- Four of these carry the carriage of a vacuum gate valve as it rolls 66 mm inside a flat case. At 400 valves that is 1,600 a year.
- Datum: outer face of the carriage arm beside the wheel.
- Bearing: 695 type, 13 mm outside and 4 mm wide, lying 1 to 5 mm from the datum. A washer, 10 mm across, fills the first millimetre.
- Axle: its centre is 11.25 mm above the track. Its 7 mm head lies 5 to 6 mm from the datum.
- Case: 304 walls 23 mm apart. The track is flat up to 8 mm from the datum. The wheel should touch only one wall at a time.
- Load: the shut gate's 1,050 N is shared by four wheels, about 263 N each.
- 250,000 cycles at 1e-8 mbar, 150 °C bakes. Rubbed-off particles are not accepted.

The wheel is a tyre for a bought bearing. At 22.5 mm diameter it puts the axle at its height and leaves 0.5 mm under the opposite wall; touching both walls, it would skid.

I turn it from 17-4PH, which is harder than the 304 track and keeps its shape under load. The rims have 2 mm radii, so no sharp edge scrapes the wall if the carriage tilts. A flat tread 2 mm wide remains.

The bearing is a light press fit in a 12.99 mm seat. Nothing should depend on that grip alone, so a 0.7 mm lip on the arm side stops the wheel from moving outward. Inward, the arm itself stops it after 0.3 mm. The lip's 11.6 mm hole clears the washer.

The wheel is 6 mm wide and its seat 5.3 mm deep, which takes the 4 mm bearing and sinks the axle's head as well. Tumbling removes burrs before passivation.

CAD program (CadQuery, mm):

```python
"""Wheel, turned about z. Its lip face is z = 0, 0.3 mm outward from the arm's outer face; +z points away from the arm."""

import cadquery as cq

WHEEL_D = 22.5
WHEEL_W = 6
WHEEL_R = 2
WHEEL_LIP = (11.6, 0.7)
BIG_BEARING = (5, 7.6, 13, 4)
WHEEL_SEAT = BIG_BEARING[2] - 0.012  # light press fit; the lip and the arm shut the wheel in

wheel = (
    cq.Workplane("XY")
    .circle(WHEEL_D / 2)
    .extrude(WHEEL_W)
    .edges("%CIRCLE")
    .fillet(WHEEL_R)
    .faces(">Z")
    .workplane(origin=(0, 0, WHEEL_W))
    .cboreHole(WHEEL_LIP[0], WHEEL_SEAT, WHEEL_W - WHEEL_LIP[1])
)

result = wheel
```
